Each toothed idler of a belt-driven robot turns on two 6 x 13 x 5 mm ball bearings on a fixed 6 mm axle. Their outer rings rest against shoulders 8 mm apart in the idler, and this part must keep the inner rings the same distance apart. The inner rings measure 8.2 mm outside; the outer rings begin at 8.66 mm and turn at up to 800 rpm. A clip closes the stack with 0.1 mm of play, so nothing clamps it, and the belt's 100 N pass through the bearings. The robots need 800 of these a year.

Only the length is critical. At 8 mm it matches the shoulders in the idler. A longer spacer would push the inner rings apart while their press fit in the idler holds the outer ones, and would load the balls sideways once the bearings' own play of a few hundredths of a millimetre is used up, before the clip's 0.1 mm is. So the length is 8 mm +0/-0.05; a slightly short ring does no harm, because nothing clamps the stack.

The outside is 8 mm, so the ring touches the inner rings and stays clear of the turning outer ones. The bore is 6.2 mm and slips over the 6 mm axle. That leaves a 0.9 mm wall, which is ample because the ring carries almost no load.

It is turned from 303 stainless, which cuts cleanly and needs no plating that would change the length. Tumbling takes off the burrs, which would otherwise hold the rings apart, and passivating follows.

The part in CadQuery (millimetres):

```python
"""Bearing spacer."""

import cadquery as cq

PULLEY_Z0 = 2
PULLEY_Z1 = 20
BEARING_W = 5
SPACER_D, SPACER_BORE, SPACER_L = 8, 6.2, PULLEY_Z1 - PULLEY_Z0 - 2 * BEARING_W


spacer = (
    cq.Workplane("XY")
    .circle(SPACER_D / 2)
    .circle(SPACER_BORE / 2)
    .extrude(SPACER_L)
)

result = spacer
```
